Inner half of the swinging gearbox that carries a floor robot's right drive wheel. Places are mm back/up from the pivot; depths count outward from the motor's face.

- Motor on the pivot, pointing inward: can 27.7 across, boss 10, two M2.5 holes 16 apart.
- Pivot seat: 31.9 bore, depth -7 to -4.
- 2 mm gear pins at 14.5/4.0 and 34.3/2.4; gears need 25.6 and 33.5 across.
- Output gear at 55/0 needs 34.2; its bush, 10 × 16, spans depth -13.1 to 2.9.
- Cover meets it at depth 8.5, with 2.2 mm screws at 0/18.4, 45/-19 and 76.5/0.
- Spring pulls 6 N backward at -17/37.5.
- Loaded, the arm rests under a roof 22 up. Dropped 27 degrees, it meets an edge at 13.1/23.6. Just before that it must work the drop switch, whose lever's tip waits 14.2 back and 28 to 31 up, at depth 5.9.
- 18 N at the wheel; hair and damp.
- 30,000 yearly.

This one piece holds the motor, gear pins, bush and spring in line, so it is injection-moulded in glass-filled nylon, which is stiff and takes thread-forming screws.

The pivot needs no shaft. A 31.6 mm sleeve round the motor is the journal, with a wall of about 1.7 mm. The bush sits in a 14.4 mm boss that reaches 13.1 mm inward. Its bore is tight only over the last 7.5 mm and drafted above, so the core pulls out.

The gears run in a pocket over a 2.4 mm plate, with raised bosses round the pins as thrust faces.

The spring's lever is 3 mm thick and leans forward. As the arm drops, the eye rises from 37.5 to 41 mm above the pivot, which makes up for part of the spring's lost pull. A pad 34.3 mm behind the pivot meets the roof and takes (18 × 55 - 6 × 37.5) / 34.3 = 22 N. The lever's rear edge is the lower stop. Its heel, the corner above, then stands at 16.1/29.4 and has pushed the drop switch's lever 1.9 mm back.

CAD program (CadQuery, mm):

```python
"""Arm case right. Drawn with y up, then mirrored: in the result x runs back from the pivot, y down, and z outward from the motor's face."""

import math
import cadquery as cq

THIN = 1.6
DRAFT, STEEP = 1, 0.6  # degrees; STEEP on tall walls
THIN_BLEND = THIN / 2
PILOT = 1.75
BOSS = 5
TIGHT, LEAD_IN = 0.08, 0.4  # the largest interference of a press fit in plastics, and the chamfer at its mouth


def step(start, length, angle):
    return start[0] + length * math.cos(math.radians(angle)), start[1] + length * math.sin(math.radians(angle))


def heading(a, b):
    return math.degrees(math.atan2(b[1] - a[1], b[0] - a[0]))


def apex(a, from_a, b, from_b):
    """The point at those distances from a and b, to the left of the line from a to b."""
    span = math.dist(a, b)
    return step(a, from_a, heading(a, b) + math.degrees(math.acos((from_a**2 + span**2 - from_b**2) / (2 * from_a * span))))


PIN_D = 2
PIN_Z = 1.1
FAST_M, MIDDLE_M, SLOW_M = 0.5, 0.7, 0.8
SMALL = 12
FIRST = 48
SECOND = 45
WHEEL_TEETH = 40
PLATE_T = 2.4
NEAR = (3.1, 8.3)
THRUST = 0.2
MOTOR_D = 27.7
MOTOR_BOSS = 10
MOTOR_SCREW_X = 8


def centres(module, a, b):
    return module * (a + b) / 2


def room_for(module, count):
    return module * (count + 2) + 0.6


WHEEL_D = 70
ARM_SEAM = 8.5
ARM_L = 55
AXLE_Z = WHEEL_D / 2
ARM_FIRST = step((0, 0), centres(FAST_M, SMALL, FIRST), 15.5)
ARM_SECOND = apex(ARM_FIRST, centres(MIDDLE_M, SMALL, SECOND), (ARM_L, 0), centres(SLOW_M, SMALL, WHEEL_TEETH))
ARM_TRAIN = [(0, 0), ARM_FIRST, ARM_SECOND, (ARM_L, 0)]
ARM_ROOMS = [MOTOR_D + 1.1, room_for(FAST_M, FIRST), room_for(MIDDLE_M, SECOND), room_for(SLOW_M, WHEEL_TEETH)]
ARM_EARS = [(0, 18.4), (45, -19), (76.5, 0)]
LEVER_T, LEVER_EYE, LEVER_HEAD = 3, (-17, 37.5), 3.8  # the spring's lever leans forward, so that its arm grows as the wheel drops.
LEVER_BACK, LEVER_HEEL = 1, 33.5  # its rear edge meets the stop, and its heel the drop switch
SLEEVE_OD = 31.6
SLEEVE_L = 8
BUSH_D = 10
BUSH_L = 16
HOUSING_ROOF = 57


def discs(diameter, places, start, end, draft=0):
    """Discs, true at start, extruded to end with their sides leaning in by the draft (out, if that is negative)."""
    return cq.Workplane(origin=(0, 0, start)).pushPoints(places).circle(diameter / 2).extrude(end - start, taper=draft)


def tight(diameter):
    """Interference of a press fit in plastics: about one per cent of a small diameter."""
    return min(round(0.008 * diameter + 0.004, 2), TIGHT)


def seat(diameter, place, mouth, floor, grip=None):
    """The hole for a pin or bush of that diameter, with a lead-in. A deep one is straight for grip at its floor, and drafted above."""
    radius = (diameter - tight(diameter)) / 2
    flare = (mouth - floor - LEAD_IN - grip) * math.tan(math.radians(STEEP)) if grip else 0
    band = [(radius, floor + grip)] if grip else []
    profile = [(0, mouth), (radius + flare + LEAD_IN, mouth), (radius + flare, mouth - LEAD_IN), *band, (radius, floor), (0, floor)]
    return cq.Workplane("XZ", origin=(*place, 0)).polyline(profile).close().revolve(360, (0, 0), (0, 1))


def ear(place):
    """A lug that ties a screw place to the nearest shaft of the gearbox."""
    way = heading(place, min(ARM_TRAIN, key=lambda shaft: math.dist(shaft, place)))
    middle = step(place, BOSS / 2, way)
    return cq.Workplane(origin=(*middle, ARM_SEAM)).slot2D(2 * BOSS, BOSS, way).extrude(-ARM_SEAM, taper=DRAFT)


def gear_room(start, end, draft, wall=0):
    rooms = cq.Workplane()
    for shaft, room in zip(ARM_TRAIN, ARM_ROOMS):
        rooms = rooms.union(discs(room + 2 * wall, [shaft], start, end, draft))
    return rooms


BUSH_Z = NEAR[0] - THRUST - BUSH_L, NEAR[0] - THRUST

x, y = LEVER_EYE
head = [(x + LEVER_HEAD, LEVER_HEEL), (x + LEVER_HEAD, y + 2), (x + 1.8, y + LEVER_HEAD), (x - 1.8, y + LEVER_HEAD), (x - LEVER_HEAD, y + 2), (x - LEVER_HEAD, y - 2)]
spring_lever = (
    cq.Workplane(origin=(0, 0, ARM_SEAM))
    .polyline([(-11, 10), (LEVER_BACK + 5, 14), (LEVER_BACK, 26), (LEVER_BACK, LEVER_HEEL), *head])
    .close()
    .extrude(-LEVER_T)
)

axle = ARM_TRAIN[3]
stop_end = HOUSING_ROOF - AXLE_Z
stop = (
    cq.Workplane(origin=(ARM_SECOND[0], (15 + stop_end) / 2, ARM_SEAM))
    .rect(6, stop_end - 15)
    .extrude(-LEVER_T)
)

case = gear_room(ARM_SEAM, 0, DRAFT, THIN)
for place in ARM_EARS:
    case = case.union(ear(place))
case = (
    case.union(spring_lever)
    .union(stop)
    .union(discs(SLEEVE_OD, [(0, 0)], 0, -SLEEVE_L, STEEP))  # the arm's inner journal, round the motor
    .union(discs(BUSH_D + 4.4, [axle], 0, BUSH_Z[0], STEEP))
    .cut(discs(MOTOR_D + 0.3, [(0, 0)], 0, -SLEEVE_L, -STEEP))
    .cut(gear_room(PLATE_T, ARM_SEAM, -DRAFT))
)
case = case.edges().filter(lambda e: abs(e.Center().z - PLATE_T) < 0.01).fillet(THIN_BLEND)

# Thrust bosses that rise from the wall, with the holes for the gears' pins
case = case.union(discs(5, ARM_TRAIN[1:3], PLATE_T, NEAR[0] - THRUST))
for place in ARM_TRAIN[1:3]:
    case = case.cut(seat(PIN_D, place, NEAR[0] - THRUST, PIN_Z))
case = case.cut(seat(BUSH_D, axle, PLATE_T, BUSH_Z[0], 7.5))

motor_screws = [step(ARM_TRAIN[0], MOTOR_SCREW_X, heading(ARM_TRAIN[0], ARM_TRAIN[1]) + way) for way in (90, -90)]
case = (
    case.cut(discs(MOTOR_BOSS + 0.1, ARM_TRAIN[:1], 0, PLATE_T))
    .cut(discs(2.8, motor_screws, 0, PLATE_T))
    .cut(discs(PILOT, ARM_EARS, ARM_SEAM, 1))
    .cut(discs(3, [LEVER_EYE], 0, ARM_SEAM))
)

result = case.mirror("XZ")
```
